A drone's autopilot needs a flat seat above the battery box.
- The autopilot is 38 mm square, 12 mm high and weighs 22 g. It rests on a sticky damping foam of the same outline, 3 mm thick, and has sockets at its front and rear.
- The seat stands on four 6 mm bosses, at 36 mm across and 48 mm along. They take 2.9 mm screws with 5.5 mm heads.
- A radio receiver lies underneath, with its top about 3.5 mm below the bosses' tops.
- The foam must go on square and in the middle without a jig, because the autopilot measures tilt and heading.
- The hull is sealed and dry, but shakes with the rotors.
- 2,000 a year.

Placing the foam is the real task, since the load is only 22 g. A flat plate of 45 x 58 mm, 2 mm thick, spans the bosses and keeps clear of the receiver, as nothing hangs below it.

On top stands a square rim, 38.5 mm inside, which leaves the foam 0.25 mm on each side. It is 2 mm high, lower than the 3 mm foam, so the autopilot floats above it and no vibration bypasses the foam. The sockets stay free too. The rim is 41.5 mm outside, which leaves 0.5 mm to the screw heads.

The plate is moulded in ABS, with 3.2 mm holes. Plate and rim draw straight out of a simple two-part mould, and the rim keeps the part on the core as it opens.

The part in CadQuery (millimetres):

```python
"""Tray."""

import cadquery as cq

WALL = 2
CLEAR = 3.2
TRAY_W = 45
TRAY_L = 58
TRAY_HOLES = [(x, y) for x in (-18, 18) for y in (-24, 24)]
PILOT_W = 38


def plate(width, length, high, corner):
    return cq.Workplane("XY").rect(width, length).extrude(high).edges("|Z").fillet(corner)


tray = plate(TRAY_W, TRAY_L, WALL, 3).faces(">Z").workplane().pushPoints(TRAY_HOLES).hole(CLEAR)

# a rim that locates the autopilot's foam
rim = plate(PILOT_W + 3.5, PILOT_W + 3.5, 2, 3).cut(plate(PILOT_W + 0.5, PILOT_W + 0.5, 2, 1.5))

result = tray.union(rim.translate((0, 0, WALL)))
```
